This part holds one end bearing of a slow wooden rotor above a timber post in an indoor sound sculpture.
- Stands on the flat top of a pine post, 54 mm square. Datum: the post's top edge on the rotor side, at mid-width.
- Rotor axis: level, square to that edge, 59.25 mm above the post.
- A bearing housing, 44 mm across, sits on the rotor side with its face in the plane of the post's side. It has two M3 threads, 15.5 mm above and below the axis.
- A cable fitting with a 21.96 mm spigot and a 37 mm flange closes the housing from the other side. The spigot must pass through to the housing, and the M3 screws draw the two together.
- Another timber stands against the post's far side, so nothing may pass 54 mm from the datum.
- Load: about 21 N at the axis, any direction. The bearing accepts 3 degrees of tilt. The rotor's axle runs on through it into the cable fitting, where its 6 mm end turns in an 8 mm bore, up to 26 mm from the bearing's middle.
- Quantity: one.

An angle of 3.04 mm mild steel sheet does this with one bend and no tooling. The foot is 52 mm long and 32 wide, inside the 54 mm post, with two 5.5 mm holes 22 and 41 mm from the upright face for pan-head screws into the pine.

The leg rises flush with the post's side. Its 22.3 mm hole clears the spigot by 0.17 mm all round, so the spigot centres in the housing and not in the sheet. Two 3.4 mm holes above and below let the M3 screws clamp housing and fitting on the sheet alone. The leg runs 27 mm past the axis, which covers the upper screw.

At the bend, 21 N on a 58 mm lever gives 1,200 N mm; a 32 x 3.04 section has a modulus of 49 mm³, so the stress is 25 MPa. Errors of the bend angle tilt housing and fitting about the axle. The bearing would take 3 degrees, but the axle's end has 1 mm to spare all round at 26 mm and touches the fitting at 2.2. Keep the bend within 1 degree of square, which uses up 0.5 mm of that. The inner bend radius equals the sheet thickness. Blackening is enough indoors.

The part in build123d (millimetres):

```python
"""Bearing strap. The leg's face toward the rotor lies at x = 0, the foot toward -x."""

from collections import namedtuple
from build123d import *

FOOT_H = 5
PLATE_T = 6.35
PLATE_CORNER = 2
BOARD_T = 25.4
PLATE_Z = FOOT_H + PLATE_T
DECK_Z = PLATE_Z + BOARD_T
WoodScrew = namedtuple("WoodScrew", "d length clear pilot sink")
PAN_SCREW = WoodScrew(4.8, 32, 5.5, 3.2, 0)
NEAR_POST_H = 137
AXIS_Z = 233
STRAP_T, STRAP_W, STRAP_FOOT, STRAP_ABOVE, STRAP_HOLE = 3.04, 32, 52, 27, 22.3
STRAP_SCREW_XS = (22, 41)  # from the leg's face toward the rotor
STRAP_Z = DECK_Z + NEAR_POST_H
NOSE_SCREW_R = 15.5
NOSE_SCREW_HOLE = 3.4


def bend_section(outside, y, t):
    """A bend up from the sheet on z = 0, inner radius t, to a flange whose outer face lies at x = outside."""
    with BuildSketch(Plane.XZ.offset(-y)) as section:
        with Locations((outside - 2 * t, 2 * t)):
            Circle(2 * t)
            Circle(t, mode=Mode.SUBTRACT)
            Rectangle(2 * t, 2 * t, align=(Align.MIN, Align.MAX), mode=Mode.INTERSECT)
    return section.sketch


height = AXIS_Z - STRAP_Z
with BuildPart() as strap:
    with BuildSketch() as foot:
        with Locations((-2 * STRAP_T, 0)):
            Rectangle(STRAP_FOOT - 2 * STRAP_T, STRAP_W, align=(Align.MAX, Align.CENTER))
        fillet(foot.vertices().group_by(Axis.X)[0], PLATE_CORNER)
        with Locations(*[(-x, 0) for x in STRAP_SCREW_XS]):
            Circle(PAN_SCREW.clear / 2, mode=Mode.SUBTRACT)
    extrude(amount=STRAP_T)
    extrude(bend_section(0, 0, STRAP_T), STRAP_W / 2, both=True)
    with BuildSketch(Plane.YZ) as leg:
        with Locations((0, 2 * STRAP_T)):
            Rectangle(STRAP_W, height + STRAP_ABOVE - 2 * STRAP_T, align=(Align.CENTER, Align.MIN))
        fillet(leg.vertices().group_by(Axis.Y)[-1], PLATE_CORNER)
        with Locations((0, height)):
            Circle(STRAP_HOLE / 2, mode=Mode.SUBTRACT)
            with GridLocations(0, 2 * NOSE_SCREW_R, 1, 2):
                Circle(NOSE_SCREW_HOLE / 2, mode=Mode.SUBTRACT)
    extrude(amount=-STRAP_T)

result = strap.part
```
